- Sits on the end of a prosthetic thumb's metal plate and carries the pinch into the soft sleeve behind the pad.
- Datum: the end of the plate's tang, on its centre line; plus is toward the thumb's tip.
- Tang: 7 × 4.76 mm with 1 mm corners in its width, 8 mm long.
- Sleeve's lining, roughly: 13 × 12 mm at +2.5, 17 × 17 mm at -6, and 18 × 17 mm at -14. It closes to a round tip.
- Pinch: up to 40 N, square to the tang. The sleeve is pushed and dragged along by the cap at each stroke.
- It must stay on while the tight sleeve is drawn over it, and must not cut the sleeve.
- -5 to 40 °C; 500 a year.

Bare metal would cut through the sleeve, and soft foam would let the pad sink away under 40 N. Hard rubber lies between: EPDM at 80 Shore A, pressed in a mould.

The shape is a tapered thimble that follows the lining. A 6 mm nose radius runs into a cone that widens to 17 mm across at the mouth, 8 mm behind the tang's end. It nearly fills the sleeve, so the skin moves with the thumb. The taper also lets the cap out of a mould that parts at the mouth, and leads the sleeve on.

The socket is 6.4 × 4.16 mm, 0.6 mm smaller each way than the tang. The stretched rubber holds the cap without glue, so a worn one can be pulled off. In front of the tang there are 6 mm of solid rubber.

The part in FreeCAD (millimetres):

```python
"""Thumb cap."""

import math
import FreeCAD as App
import Part
from FreeCAD import Vector


def polar(radius, angle, centre=(0, 0)):
    return centre[0] + radius * math.cos(math.radians(angle)), centre[1] + radius * math.sin(math.radians(angle))


DIGIT_T = 4.76
THUMB_CAP = ((71.2, 122.4), 55, 6, 8.5, 8, 7)
CAP_GRIP = 0.6


def tip_cap(nose, mouth, length, width):
    """A tapered thimble of hard rubber, 80 Shore A, that presses on the lining behind the pad; its socket is a little smaller than the tang."""
    angle = math.degrees(math.acos(nose / math.hypot(mouth, length)) - math.atan2(length, mouth))
    shoulder = polar(nose, angle)
    skirt = Part.makeCone(mouth, shoulder[0], length + shoulder[1], Vector(0, 0, -length))
    dome = Part.makeSphere(nose, Vector(0, 0, 0), Vector(0, 0, 1), angle, 90, 360)
    socket_x, socket_y = width - CAP_GRIP, DIGIT_T - CAP_GRIP
    socket = Part.makeBox(socket_x, socket_y, length, Vector(-socket_x / 2, -socket_y / 2, -length))
    return skirt.fuse(dome).removeSplitter().cut(socket)


result = tip_cap(*THUMB_CAP[2:])
Part.show(result)
```
